- Carries a petrol filler valve and a tank vent in the belly of a small aircraft, so that the thin plastic skin takes no load.
- Datum: the aircraft's centre line, x to the left.
- Lies on the inside of the skin, under two side ribs. The ribs' inner faces are at x = ±31.5 and they are 3 thick.
- Walls ahead and behind are 21.5 apart.
- Skin windows: 15 diameter at x = −24 for the valve, 12 diameter at x = 22.5 for the vent.
- Valve thread M8 × 0.75, vent thread M6 × 0.75, each with a flat 0.5 deep. Both go in from above and are nutted from below.
- Load: the pump's nozzle pushes up on the valve with up to 50 N. Nuts are tightened with a spanner from outside only.
- Petrol, wet grass. 150 a year.

With a spanner on one side only, the plate itself has to stop the fittings from turning. Each hole therefore copies its thread's flat, with 0.1 play all round. A laser cuts that shape as easily as a round hole.

The plate is 69 × 20, so its ends reach 3 mm under each rib, and an upward push goes into the ribs, not into a glue line. The valve sits 7.5 from the nearer rib. 50 N there gives 50 × 7.5 × 55.5 / 63 = 330 N·mm. Across the hole, which its flat narrows to 7.7, 12.3 mm of width is left, and at 1.5 thick that means 72 MPa. 5052-H32 yields at about 195.

20 mm of width fits between the walls. The cut edges are tumbled, and 10 µm of anodising protects the plate from wet and fuel.

The model, in CadQuery:

```python
"""Filler plate. Both petrol fittings are nutted to this plate alone. Its ends lie under the side ribs, which take the nozzle's push."""

import math

import cadquery as cq

PLY = 3
SLOT_PLAY = 0.1
BAY = 31.5  # from the centre line to a side rib's inner face
CENTRE = BAY + PLY
FILLER_PLATE_WIDTH = 20
FILLER_PLATE = 1.5
FILLER_AT = -24
FILLER_THREAD = 8
VENT_AT = 22.5
VENT_THREAD = 6
THREAD_FLAT = 0.5


def flatted_outline(x, d, play):
    """A belly fitting's thread, with the flat that keeps it from turning."""
    radius = d / 2 + play
    flat = radius - THREAD_FLAT
    half = math.sqrt(radius**2 - flat**2)
    return (
        cq.Workplane("XY", origin=(x, 0, 0))
        .moveTo(-half, flat)
        .threePointArc((0, -radius), (half, flat))
        .close()
    )


plate = cq.Workplane("XY").box(
    2 * CENTRE, FILLER_PLATE_WIDTH, FILLER_PLATE, centered=(True, True, False)
)
for x, d in ((FILLER_AT, FILLER_THREAD), (VENT_AT, VENT_THREAD)):
    plate = plate.cut(flatted_outline(x, d, SLOT_PLAY).extrude(FILLER_PLATE))

result = plate
```
